- Carries motor rotor and propeller in a small oil-filled thruster. Runs both ways at 3,400 rpm.
- Positions along the axis from the front bearing's front face, in mm:
  - front bearing 8 × 16 × 5, at 0 to 5
  - rotor, bore 10.04, at 18 to 52, bonded on from the rear
  - two more such bearings, at 58.5 to 68.5
  - lip seal for 8 mm, at 70.4 to 75.4
  - propeller, bore 8.05, at 83 to 109, slotted for a 3 × 16 cross pin at 85.5
  - spinner cone, at 109 to 133, then an M6 lock nut 7 high
- Torque 0.45 N m, peak 1.1 N m. Thrust 60 N, either way.
- Oil in front of the seal, sea water behind it.
- 400 a year.

The tail stands in the sea, so I choose stainless 316, turned and then ground at the bearings and the seal. A 60° centre hole in each end holds it for grinding, which keeps all the seats on one axis.

Plain 316 is too soft for the seal. The lip needs at least 45 HRC under it, about 450 HV, and 316 has less than 20 HRC, so the lip would wear a groove there and leak. I therefore have the shaft surface-hardened with carbon at low temperature, to about 1,000 HV at the surface and about 0.02 mm deep, which keeps it stainless and to size. This comes last, as grinding would take so thin a skin off again.

It is 8 mm in the bearings and 10 mm between them. The step behind the front bearing and the one ahead of the rear pair each take the thrust in one direction. A collar, 12 mm across and 3 mm long, stops the rotor at its place while the glue sets.

Peak torque gives 16 × 1,100 / (π × 8³) = 11 MPa in the 8 mm part. The 3 mm cross hole may raise that three or four times, which is still far below the yield of about 200 MPa. The hole is reamed 0.02 mm under size, so the pin stays put.

The M6 thread starts 1 mm inside the cone's end, so the nut clamps before it runs out of thread.

CAD program (CadQuery, mm):

```python
"""Corner shaft, along z with its threaded tail up. The front bearing's front face, the brief's zero, is at z = 37.
Of 316, surface-hardened at low temperature after all cutting and grinding, about 0.02 deep, for the seal's lip."""

import math
import cadquery as cq

PITCH = {2.5: 0.45, 3: 0.5, 4: 0.7, 5: 0.8, 6: 1, 8: 1.25, 10: 1.5, 12: 1.75, 14: 2, 16: 2}  # ISO metric coarse
PRESS = 0.02  # a dowel's hole is reamed this much under size


def relief(pitch):
    return 2 if pitch < 1.5 else 2.5


def threaded_end(d, pitch, root, tip):
    """Profile of a male thread from the shoulder at root to its tip, with relief and chamfer."""
    core = d / 2 - 0.75 * pitch
    return [(core, root), (core, root + relief(pitch)), (d / 2, root + relief(pitch)), (d / 2, tip - 0.7 * pitch), (d / 2 - 0.7 * pitch, tip)]


stack = (56, 88)  # motor
rotor_bore = 10
front_seat = 37
shaft_d = 8
bearing_w = 5
rear_seat = 95.5
prop_z = (120, 146)
pin = 3
cone_end = 170
nut = 6
shaft_end = 179
CENTRE = 2

pin_z = prop_z[0] + 1 + pin / 2
r, b, start, rotor = shaft_d / 2, rotor_bore / 2, front_seat - 0.5, stack[0] - 1
thread = threaded_end(nut, PITCH[nut], cone_end - 3, shaft_end)
shaft_outside = [
    (r - 0.4, start), (r, start + 0.4), (r, front_seat + bearing_w), (b, front_seat + bearing_w),
    (b, rotor - 3), (b + 1, rotor - 3), (b + 1, rotor), (b, rotor),
    (b, rear_seat - 0.3), (b - 0.3, rear_seat), (r, rear_seat),
    (r, cone_end - 5), (r - 0.7, cone_end - 3), *thread,
]

# turned profile, with a centre in each end
centre_r = CENTRE / math.sqrt(3)
shaft = (
    cq.Workplane("XZ")
    .polyline([(0, start + CENTRE), (centre_r, start), *shaft_outside, (centre_r, shaft_end), (0, shaft_end - CENTRE)])
    .close()
    .revolve(360, (0, 0), (0, 1))
)

# reamed cross hole for the pin
pin_hole = cq.Workplane("YZ", origin=(0, 0, pin_z)).circle((pin - PRESS) / 2).extrude(r + 1, both=True)

result = shaft.cut(pin_hole)
```
